- Passes the push and pull of a small motor crank to the yoke that swings a robot's thumb.
- Its two pins, 2.01 mm in diameter, stay 13.5 mm apart. Datum: the crank's pin, with x towards the yoke's pin.
- Slots in crank and yoke, 1.7 mm high, take the link.
- Obstacles in the same plane, each at its closest at the stop just beyond one end of the swing: at one end the crank's round core, 5 mm in diameter, centred at (4.36, 1.75), and at the other the yoke's bearing bush, 7.2 mm, centred at (9.46, 4.43).
- The motor's clutch slips at 1.1 N m. Within the swing, the crank's lever is as short as 2 mm; at the stop it is 1.75 mm.
- Dry rooms, greased pins. 200 a year.

The force follows from the clutch, which can slip until the yoke meets its stop: 1.1 N m on a 1.75 mm lever is 630 N. Both obstacles lie on the same side of the line between the pins, and the crank's core reaches across it. A straight link can't pass.

So the link is a flat hook, laser-cut from 1.5 mm sheet for the 1.7 mm slots. Its inner edge has two hollows, of 2.8 mm radius for the core and 3.9 mm for the bush, with 0.23 and 0.38 mm of room. The outer edge swings out round the core on a 5 mm radius.

There the section lies 2.8 mm off the line of force, so I make it deepest, 3.6 mm: 630 × 2.8 / 3.24 + 630 / 5.4 = 661 MPa. The tight curve raises the inner edge to an estimated 950 MPa, though only when the clutch slips at the stop. Full-hard 301 spring steel, which yields at about 965 MPa, just bears that; a softer temper doesn't. The eyes have a 1.9 mm radius, with holes reamed to 2.04 mm.

The part in build123d (millimetres):

```python
"""Swing link."""

import math
from build123d import *

PIN_D = 2
PIN_RUN = 0.04
LINK_T = 1.5
LINK_EYE = 1.9
SWING_SPAN = 13.5
SWING_HOLLOWS, SWING_BELLY = ((9.4, 4.3, -3.9), (4.4, 1.8, -2.8)), (5, 0.4, 5)  # x, y, radius: the link curves round the yoke's bush and the crank's core, and is deepest at the core


def turned(point, degrees):
    c, s = math.cos(math.radians(degrees)), math.sin(math.radians(degrees))
    return point[0] * c - point[1] * s, point[0] * s + point[1] * c


def plus(a, b):
    return a[0] + b[0], a[1] + b[1]


def heading(a, b):
    return math.degrees(math.atan2(b[1] - a[1], b[0] - a[0]))


def chained(corners):
    """A face from corners (start, middle, end), joined by straight lines; a sharp corner has no middle."""
    edges = []
    for (start, middle, end), following in zip(corners, corners[1:] + corners[:1]):
        if middle:
            edges.append(Edge.make_three_point_arc(start, middle, end))
        if math.dist(end, following[0]) > 1e-6:
            edges.append(Edge.make_line(end, following[0]))
    face = Face(Wire(edges))
    return face if face.normal_at().Z > 0 else -face


def around(*circles):
    """The outline that runs anticlockwise round circles (u, v, radius); a negative radius is a hollow, 0 a corner."""
    normals = [heading(a, b) - math.degrees(math.acos((a[2] - b[2]) / math.dist(a[:2], b[:2]))) for a, b in zip(circles, circles[1:] + circles[:1])]
    corners = []
    for (u, v, radius), come, go in zip(circles, normals[-1:] + normals[:-1], normals):
        sweep = (go - come) % 360 - (360 if radius < 0 else 0)
        spots = [plus((u, v), turned((radius, 0), come + sweep * k / 2)) for k in range(3)]
        corners.append((spots[0], spots[1] if radius else None, spots[2]))
    return chained(corners)


length = SWING_SPAN
outer = [SWING_BELLY]
inner = SWING_HOLLOWS

with BuildPart() as part:
    with BuildSketch():
        add(around((0, 0, LINK_EYE), *outer, (length, 0, LINK_EYE), *inner))
        with Locations((0, 0), (length, 0)):
            Circle((PIN_D + PIN_RUN) / 2, mode=Mode.SUBTRACT)
    extrude(amount=LINK_T / 2, both=True)

result = part.part
```
